In the gearbox of a walking-powered generator, this shaft takes torque from one wheel and passes it to the next, at up to 0.12 N m and, when the wearer sprints, 4,300 rpm. Along its axis, from the housing's back face, it runs in two oil-soaked bronze bushes of 3 mm bore, at 1 to 5 mm and 21.6 to 25.6 mm. It is driven at 5:1 by an aluminium wheel of 70 teeth, module 0.5, 20°, profile shift −0.3, which lies at 16.3 to 20.3 mm on a parallel axis 21 mm away. It carries an acetal wheel with a 5 mm bore at 5.6 to 8.6 mm, which must not slip. Above 10.5 mm a generator leaves it a radius of 5 mm, and 20 shafts are needed a year.

Five to one from 70 teeth means a pinion of 14. At 20° so few teeth would be undercut, so the pinion is shifted out by 0.3, which also suits the wheel's −0.3. Its tips reach 4.15 mm radius, inside the 5 mm allowed.

A separate pinion would need a press fit that holds 0.12 N m on a shaft of about 3 mm, so I cut it on the shaft. The teeth carry 0.12 / 0.0035 = 34 N. Case-hardened 16MnCr5 gives them a wear-resistant face.

The pinion is 5 mm long against a 4 mm wheel, so the full face stays in mesh through the end play of 0.2 mm at each shoulder.

The journals are ground to 2.97 mm. The acetal wheel presses onto a knurled seat of 5.08 mm and stops against a 5.8 mm neck. That neck stays below the pinion's root, so the hob runs out freely. Every diameter is turned from 9 mm bar.

The part in build123d (millimetres):

```python
"""Second countershaft."""

import math
from build123d import *

LEAD_IN = 0.3
STAGES = ((0.8, 72, 16, 9.3, 6), (0.5, 70, 14, 16.3, 4), (0.5, 56, 14, 5.6, 3))
SHIFT, BACKLASH = 0.3, 0.04  # pinions shifted out, wheels in; each tooth thinned
PINION_SPANS = ((9.3, 16.3), (15.8, 20.8), (5.1, 9.1))  # each pinion's underside and top
BUSH_L = 4
BUSH_ZS = (1, 21.6)
JOURNAL_D, END_PLAY, JOURNAL_L, SHOULDER_D = 2.97, 0.2, 3.7, 5
SEAT_D, SEAT_TIGHT, NECK_D = 5, 0.08, 5.8  # the third wheel's knurled seat
SLIP_SEAT_D = 7
KEEPER_T = 0.8
JOURNAL_ZS = (BUSH_ZS[0] + BUSH_L + END_PLAY, BUSH_ZS[1] - END_PLAY)


def polar(r, angle):
    return r * math.cos(math.radians(angle)), r * math.sin(math.radians(angle))


def turned(profile):
    """A solid of revolution about z from (diameter, z) corners."""
    with BuildPart() as part:
        with BuildSketch(Plane.XZ):
            with BuildLine():
                Polyline([(d / 2, z) for d, z in profile], close=True)
            make_face()
        revolve(axis=Axis.Z)
    return part.part


def toothed(module, teeth, shift):
    """An involute outline at 20 degrees, with a tooth on +x."""
    pitch, pressure = module * teeth / 2, math.radians(20)
    base, tip, root = pitch * math.cos(pressure), pitch + module * (1 + shift), pitch - module * (1.25 - shift)
    involute = lambda a: math.tan(a) - a
    thick = (math.pi * module / 2 + 2 * shift * module * math.tan(pressure) - BACKLASH) / (2 * pitch)
    width = lambda r: math.degrees(thick + involute(pressure) - involute(math.acos(min(base / r, 1))))
    radii = [root + (tip - root) * k / 4 for k in range(5)]
    edges = []
    for k in range(teeth):
        a, step = k * 360 / teeth, 360 / teeth
        edges += [Edge.make_spline([Vector(*polar(r, a - width(r))) for r in radii]),
                  Edge.make_three_point_arc(polar(tip, a - width(tip)), polar(tip, a), polar(tip, a + width(tip))),
                  Edge.make_spline([Vector(*polar(r, a + width(r))) for r in reversed(radii)]),
                  Edge.make_three_point_arc(polar(root, a + width(root)), polar(root, a + step / 2), polar(root, a + step - width(root)))]
    return Face(Wire(edges))


def pinion_teeth(stage):
    (module, _, teeth, *_), (z0, z1) = STAGES[stage], PINION_SPANS[stage]
    return Solid.extrude(toothed(module, teeth, SHIFT).moved(Pos(0, 0, z0)), (0, 0, z1 - z0))


def countershaft_profile(stage):
    """Diameters between two journals: thrust shoulders, the pinion's core and the seat for the next wheel, as turned."""
    (low, high), z1, c = JOURNAL_ZS, PINION_SPANS[stage][1], LEAD_IN
    *_, wheel_z, wheel_w = STAGES[stage + 1]
    seat, top = SEAT_D + SEAT_TIGHT, wheel_z + wheel_w
    start, end = low - JOURNAL_L, high + JOURNAL_L
    if stage == 0:
        high -= KEEPER_T
        middle = [(SHOULDER_D, low), (SHOULDER_D, z1), (SLIP_SEAT_D, z1), (SLIP_SEAT_D, high - c), (SLIP_SEAT_D - 2 * c, high)]
    else:
        middle = [(seat - 2 * c, low), (seat, low + c), (seat, top), (NECK_D, top), (NECK_D, z1), (SHOULDER_D, z1), (SHOULDER_D, high)]
    return [(0, start), (JOURNAL_D - 2 * c, start), (JOURNAL_D, start + c), (JOURNAL_D, low), *middle,
            (JOURNAL_D, high), (JOURNAL_D, end - c), (JOURNAL_D - 2 * c, end), (0, end)]


with BuildPart() as shaft:
    add(turned(countershaft_profile(1)))
    add(pinion_teeth(1))

result = shaft.part
```
